The output bearing of a small gearhead needs its outer ring, which also centres the whole unit in the customer's 39 mm H7 bore. Twenty 3 mm balls run on a 27.5 mm circle with contact at 35° both ways, under 1,150 N axial, 300 N radial and 6.6 N m tilting together; measured from the ball plane toward the output, the housing's 38 mm H6 pocket has its floor and O-ring at -2.5 mm, the mounting face lies at 2 mm, the spigot ends at 5 mm, and the ball cage, 28.2 mm across, reaches 2.4 mm. Inside turns a hub, 26.4 mm across up to 2.5 mm and 25 mm beyond, on which a 25 x 29 x 2 mm seal must run; nine M2 screws, every 60° from 30° and at 60°, 180° and 300°, have their heads on the output end on a 34.5 mm circle, and a 2 mm dowel stands 3 mm out of the pocket's floor at 120°. Yearly need: 1,200.

One ring does three jobs: race, seal seat and spigot. That saves a joint between the bearing and the customer's bore, so 100Cr6 is used throughout. It is turned from tube and drilled, the track is hardened, and track, seats and back face are ground in one holding, which keeps the spigot true to the balls.

The track is a gothic arch of 1.56 mm radius, 0.52 of the ball, and touches each ball at two points. Its shoulders, at 28.6 mm, reach 67°, because the contact climbs under the combined load.

A lip 0.4 mm thick, 27.2 mm in bore, keeps the cage in and stops the seal. The 39 mm spigot starts 0.2 mm above the mounting face, so the ring seats on the pocket's floor only. Between track and screw holes 0.9 mm of steel remains. The dowel's hole is 2.1 mm: it only clocks the ring.

The part in build123d (millimetres):

```python
"""Outer race ring. The whole outer race, and the gearhead's centring spigot; z = 0 is the ball plane."""

from math import cos, radians, sin, tan
from build123d import *

MOUNT_Y = 37.5
SPIGOT_D, SPIGOT_H = 39, 3  # size 11 centring spigot, h7
EDGE = 0.5
LEAD = 0.3  # lead-in chamfer
SEAT_D = 38  # H6 at both ends of the housing
PILOT_PLAY = 0.01  # the ring's ground seat runs from PILOT_D up to SEAT_D, as 38 h5
PILOT_D = SEAT_D - PILOT_PLAY
STACK_PCD = 34.5
STACK_HOLE = 2.2
BEARING_SCREW_ANGLES = (60, 180, 300)
FLANGE_SCREW_ANGLES = range(30, 390, 60)
DOWEL_CLEAR_D = 2.1
DOWEL_ROOM = 0.5
RING_DOWEL_L = 6
FRAME_DOWEL_SUNK = 3
RING_DOWEL_ANGLE = 120
CUP_Y, CUP_L = 13, 20
RACE_PCD = 27.5
BALL_D = 3
CONFORMITY, CONTACT_ANGLE = 0.52, 35
RING_LAND_D = 28.6
INNER_RING_W = 2.5
SPIGOT_GAP = 0.2  # the outer ring seats on the pocket's floor, not on the mounting face
LIP_D, LIP_T = 27.2, 0.4  # keeps the cage in, and seats the seal
OUTPUT_SEAL_D, OUTPUT_SEAL_W, OUTPUT_SEAL_SUNK = 29, 2, 0.1
DRILL_POINT = 140
POCKET_Y = CUP_Y + CUP_L
RACE_Y = POCKET_Y + INNER_RING_W
SPIGOT_Y = MOUNT_Y + SPIGOT_H
OUTPUT_SEAL_Y = SPIGOT_Y - OUTPUT_SEAL_SUNK - OUTPUT_SEAL_W
LAND_Y = OUTPUT_SEAL_Y - LIP_T
RING_DOWEL_DEPTH = RING_DOWEL_L - FRAME_DOWEL_SUNK + DOWEL_ROOM


def polar(d, angle):
    return d / 2 * cos(radians(angle)), d / 2 * sin(radians(angle))


def on_circle(d, angles, z, facing=1):
    """Places on a bolt circle, on a face that looks along +z or -z."""
    return Locations(*[Plane((*polar(d, a), z), x_dir=(1, 0, 0), z_dir=(0, 0, facing)).location for a in angles])


def half_section(*corners):
    """The half section of a round piece, through corners given as (diameter, z)."""
    return Plane.XZ * Face(Wire.make_polygon([(d / 2, z) for d, z in corners]))


def rims(part, *corners):
    """The round edges about the axis at these (diameter, z)."""
    circles = part.edges().filter_by(GeomType.CIRCLE)
    return [e for e in circles for d, z in corners if abs(e.radius - d / 2) < 1e-4 and (e.arc_center - Vector(0, 0, z)).length < 1e-4]


def point_length(d):
    return d / 2 / tan(radians(DRILL_POINT / 2))


def drilled_hole(d, depth):
    return Solid.revolve(half_section((0, 0), (d, 0), (d, -depth), (0, -depth - point_length(d))), 360, Axis.Z)


def track_centre(side, flank):
    """Centre (radius, z from the ball plane) of one flank of a gothic-arch track; side -1 is the inner race, +1 the outer."""
    offset = (CONFORMITY - 0.5) * BALL_D
    return RACE_PCD / 2 - side * offset * cos(radians(CONTACT_ANGLE)), -flank * offset * sin(radians(CONTACT_ANGLE))


def track(side):
    """The section of a gothic-arch track, which touches each ball at two points."""
    with BuildSketch(Plane.XZ, mode=Mode.PRIVATE) as arch:
        for flank, mode in ((1, Mode.ADD), (-1, Mode.INTERSECT)):
            with Locations(track_centre(side, flank)):
                Circle(CONFORMITY * BALL_D, mode=mode)
    return arch.sketch


back, step, lip, seal_seat, top = (y - RACE_Y for y in (POCKET_Y, MOUNT_Y + SPIGOT_GAP, LAND_Y, OUTPUT_SEAL_Y, SPIGOT_Y))
with BuildPart() as ring:
    revolve(half_section((RING_LAND_D, back), (PILOT_D, back), (PILOT_D, step), (SPIGOT_D, step), (SPIGOT_D, top), (OUTPUT_SEAL_D, top),
                         (OUTPUT_SEAL_D, seal_seat), (LIP_D, seal_seat), (LIP_D, lip), (RING_LAND_D, lip)))
    chamfer(rims(ring, (SPIGOT_D, top)), EDGE)
    chamfer(rims(ring, (PILOT_D, back), (OUTPUT_SEAL_D, top)), LEAD)
    revolve(track(1), mode=Mode.SUBTRACT)
    with on_circle(STACK_PCD, [*FLANGE_SCREW_ANGLES, *BEARING_SCREW_ANGLES], top):
        Hole(STACK_HOLE / 2)
    with on_circle(STACK_PCD, [RING_DOWEL_ANGLE], back, -1):
        add(drilled_hole(DOWEL_CLEAR_D, RING_DOWEL_DEPTH), mode=Mode.SUBTRACT)

result = ring.part
```
